Below a 10 L pesticide tank, the outlet cap needs a removable strainer that keeps grit from the pump. From the cap's seal face, its rim drops into a round seat 36 mm across and 3 mm deep; a flat rubber seal with a 32.8 mm hole lies on that face and holds the rim down. The strainer stands up through the 33.4 mm bore of the neck, with at least 60 mm free above. It carries a woven steel mesh cone, 28 mm across at the mouth, 14 mm at the tip and 30 mm high. The pump sucks through an 8.5 mm bore. Yearly need: 3,000.

Liquid flows inward and would pull a loose mesh off its frame. The PP is therefore moulded onto the mesh, which sits on the tool's core.

The rim is 35.6 mm across and 3 mm high, so it drops into the 36 mm seat and fills its depth. Above it the basket is 32.2 mm at most and passes both seal and neck. That leaves a ledge on the rim, which the seal's inner lip presses.

The basket is a cone 34 mm high, so deposits can settle round its foot while the upper mesh stays clear. Eight upright windows, 3 mm wide at the foot and slightly wider above, expose about 28 x 3.3 x 8 = 740 mm2 of mesh. With roughly a third of that open, the passage is still over four times the 57 mm2 of the suction bore, which leaves room for clogging.

The part in CadQuery (millimetres):

```python
"""Strainer. z = 0 at the outlet cap's seal face and runs down into the cap, so the basket's top is at z = -34; the seal holds its rim down, and the basket stands up into the tank and carries the mesh."""

import math
import cadquery as cq

DRAFT = 0.7
OUTLET_BORE = 36


def turned(profile):
    """A profile of corners (radius, z), revolved about z."""
    return cq.Workplane("XZ").polyline(profile).close().revolve(360, (0, 0, 0), (0, 1, 0))


STRAINER_ROOM = [(0, -32), (7, -32), (14.2, -2), (14.4, 3), (0, 3)]

r = OUTLET_BORE / 2 - 0.2
strainer = turned([(0, -34), (8.4, -34), (16, -2), (16.1, 0), (r, 0), (r, 2.5), (r - 0.4, 3), (0, 3)])
strainer = strainer.faces("<Z").edges().fillet(1.5)
strainer = strainer.cut(turned(STRAINER_ROOM))

# Eight slots, 3 wide at z = -5 and wider by the draft at z = -34
height = 34 - 5
spread = 2 * height * math.tan(math.radians(DRAFT))
slots = (
    cq.Workplane("XY", origin=(0, 0, -34))
    .polarArray((6.4 + 20) / 2, 22.5, 360, 8)
    .rect(20 - 6.4 + spread, 3 + spread)
    .extrude(height, combine=False, taper=DRAFT)
)

result = strainer.cut(slots)
```
